A gearhead needs its output shaft. The customer's hub sits on one end and the planet carrier drives the other. Positions run from the hub's outer face, z = 0.

- Hub: 16 mm bore, 25 mm long, 5 mm key, drawn on and held by an M5 screw in the shaft's end. It must stop at z = 25.
- Lip seal for a 17 mm shaft, z = 27 to 34.
- Two 6003 bearings (17 mm bore), z = 36 to 46 and 51 to 61. Their outer rings are held from outside, so the shaft must locate both inner rings.
- Carrier: 14 H7 bore, 8 mm long from z = 61, with a 5 mm keyway. It bears on the rear inner ring.
- Loads: 370 N radial at z = 12.5, 450 N inward, 14.7 N m peak, 155 r/min.
- 6,000 a year.

Bending peaks at the front bearing: 370 N × 28.5 mm on a 17 mm section gives 22 MPa. Torsion is worst at the carrier's keyway, where a core of about 11 mm carries 56 MPa. C45 bar is ample. The shaft is turned, the seal's track is induction hardened, and all seats are ground in one holding, between centres. The tip has its centre at the thread's mouth. A flat end on the stub would leave the shaft nothing to run on there, so the stub has a 60° centre hole too, 2 mm with a 4.25 mm mouth.

A 20 mm collar, 5 mm long, fills the gap between the bearings and takes thrust both ways. The step from 16 mm to 17 mm at z = 25 is the hub's square stop, with a relief groove so that the wheel grinds right up to it. Only 0.3 mm of the step is flat, so the hub's bore may be chamfered 0.2 mm at most; with 0.5 mm it would miss the flat and ride on to z = 25.2.

A 25 mm hub on this stop reaches to z = 0. If the shaft ended there too, the M5 screw's washer, which spans the 16 mm bore, would meet the shaft and could not clamp the hub. So the shaft's end is cut back to z = 0.5, its centre and thread moved in as much, and the washer bears on the hub alone.

The rear seat ends 0.2 mm inside its bearing, so the carrier meets the ring and not the shaft's step. The 14 mm stub is 0.03 mm oversize for a press fit. Its keyway is open at the end, and the carrier is pressed on over a key already in place.

CAD program (FreeCAD, mm):

```python
"""Output shaft."""

import math

import FreeCAD as App
import Part
from FreeCAD import Vector

LEAD_IN = 0.5  # chamfer of seats, spigots and shaft ends
EDGE = 0.3  # chamfer of small seats and plain edges
PRESS = 0.03  # a pin or key that is pressed into wrought steel is this much over its seat
BEARING_FIT = 0.006  # k5
RELIEF_W, RELIEF_DEPTH = 1, 0.2  # at ground shoulders
PITCH = {2: 0.4, 2.5: 0.45, 3: 0.5, 4: 0.7, 5: 0.8}
OUTPUT_BEARING = (17, 35, 10)  # 6003: bore, outside, width
NOSE_LIP_Z = 0.5
OUTPUT_CARRIER_T = 5.5
CARRIER_HUB_L = 2.5
SHAFT_D, SHAFT_BAND, SHAFT_L, SHAFT_TIP = 16, 0.011, 25, 60.5  # h6; the distance from z = 0 to the mounting face
END_CUT = 0.5  # the shaft ends this far inside the hub's face, so that the screw's washer clamps the hub
SHAFT_MEAN = SHAFT_D - SHAFT_BAND / 2
COLLAR_D, COLLAR_L, SHOULDER_EDGE = 20, 5, 0.2
CENTRE_SCREW, CENTRE_THREAD_L, CENTRE_DRILL_L, CENTRE_MOUTH_D = 5, 12.5, 15.5, 8.1  # DIN 332-2 DS M5
STUB_CENTRE_D, STUB_CENTRE_L, STUB_CENTRE_MOUTH_D = 2, 4, 4.25  # plain centre hole, 60 degrees
STUB_D, STUB_FIT, STUB_L = 14, 0.03, CARRIER_HUB_L + OUTPUT_CARRIER_T  # r6 in H7
SEAT_END = SHAFT_TIP + NOSE_LIP_Z
COLLAR_END = SEAT_END - OUTPUT_BEARING[2]
COLLAR_START = COLLAR_END - COLLAR_L
OUTPUT_SHAFT_L = SEAT_END + STUB_L
SEAT_SHORT = 0.2  # the rear seat ends inside its bearing, so that the carrier bears on the ring
KEY = 5
KEYWAY_DEPTH = 3
OUTPUT_KEY_L, OUTPUT_KEY_START, CARRIER_KEY_L = 20, 2.5, 8
KEYWAY_W = KEY - PRESS  # P9


def turned(*corners):
    """A turned shape, from its corners (diameter, z) or (diameter, z, chamfer)."""
    points = []
    for i, (d, z, *size) in enumerate(corners):
        corner = Vector(d / 2, 0, z)
        if size:
            for other in (corners[i - 1], corners[(i + 1) % len(corners)]):
                direction = Vector(other[0] / 2, 0, other[1]) - corner
                direction.normalize()
                points.append(corner + direction * size[0])
        else:
            points.append(corner)
    face = Part.Face(Part.makePolygon(points + points[:1]))
    return face.revolve(Vector(0, 0, 0), Vector(0, 0, 1), 360)


def relief(d, shoulder, side):
    """A groove in a ground seat, on that side of its shoulder."""
    return turned((d - 2 * RELIEF_DEPTH, shoulder), (d + 1, shoulder), (d + 1, shoulder + side * RELIEF_W), (d - 2 * RELIEF_DEPTH, shoulder + side * RELIEF_W))


def keyway(d, start, length):
    """A round-ended keyway along z, on the +x side of a seat."""
    x, r = d / 2 - KEYWAY_DEPTH, KEYWAY_W / 2
    low, high = start + r, start + length - r
    outline = Part.Wire([
        Part.LineSegment(Vector(x, -r, low), Vector(x, -r, high)).toShape(),
        Part.Arc(Vector(x, -r, high), Vector(x, 0, high + r), Vector(x, r, high)).toShape(),
        Part.LineSegment(Vector(x, r, high), Vector(x, r, low)).toShape(),
        Part.Arc(Vector(x, r, low), Vector(x, 0, low - r), Vector(x, -r, low)).toShape(),
    ])
    return Part.Face(outline).extrude(Vector(KEY, 0, 0))


OUTPUT_RELIEFS = [(SHAFT_D, SHAFT_L, -1), (OUTPUT_BEARING[0], COLLAR_START, -1), (OUTPUT_BEARING[0], COLLAR_END, 1), (STUB_D, SEAT_END - SEAT_SHORT, 1)]

end, seat, stub = SHAFT_MEAN, OUTPUT_BEARING[0] + BEARING_FIT, STUB_D + STUB_FIT
# A hub stops on the square shoulder, ahead of the seal
shaft = turned((0, END_CUT), (end, END_CUT, LEAD_IN), (end, SHAFT_L), (seat, SHAFT_L, SHOULDER_EDGE), (seat, COLLAR_START), (COLLAR_D, COLLAR_START, EDGE),
               (COLLAR_D, COLLAR_END, EDGE), (seat, COLLAR_END), (seat, SEAT_END - SEAT_SHORT, EDGE), (stub, SEAT_END - SEAT_SHORT),
               (stub, OUTPUT_SHAFT_L, LEAD_IN), (0, OUTPUT_SHAFT_L))
for groove in OUTPUT_RELIEFS:
    shaft = shaft.cut(relief(*groove))

# The tapped centre draws a hub on and keeps it there
drill_d = CENTRE_SCREW - PITCH[CENTRE_SCREW]
thread_end, drill_end = END_CUT + CENTRE_THREAD_L, END_CUT + CENTRE_DRILL_L
shaft = shaft.cut(turned((0, END_CUT), (CENTRE_SCREW, END_CUT), (CENTRE_SCREW, thread_end), (drill_d, thread_end),
                         (drill_d, drill_end), (0, drill_end + 0.3 * drill_d)))
shaft = shaft.cut(Part.makeCone(CENTRE_MOUTH_D / 2, 0, CENTRE_MOUTH_D / 2 / math.tan(math.radians(30)), Vector(0, 0, END_CUT)))

# With a centre in the stub too, all seats are ground in one holding
cone_end = OUTPUT_SHAFT_L - (STUB_CENTRE_MOUTH_D - STUB_CENTRE_D) / 2 / math.tan(math.radians(30))
shaft = shaft.cut(turned((0, OUTPUT_SHAFT_L), (STUB_CENTRE_MOUTH_D, OUTPUT_SHAFT_L), (STUB_CENTRE_D, cone_end), (STUB_CENTRE_D, OUTPUT_SHAFT_L - STUB_CENTRE_L),
                         (0, OUTPUT_SHAFT_L - STUB_CENTRE_L - 0.3 * STUB_CENTRE_D)))

# Keyways to DIN 6885, the carrier's open at the end
for d, start, length in ((SHAFT_D, OUTPUT_KEY_START, OUTPUT_KEY_L), (STUB_D, OUTPUT_SHAFT_L - CARRIER_KEY_L, 2 * CARRIER_KEY_L)):
    shaft = shaft.cut(keyway(d, start, length))

result = shaft.removeSplitter()
Part.show(result)
```
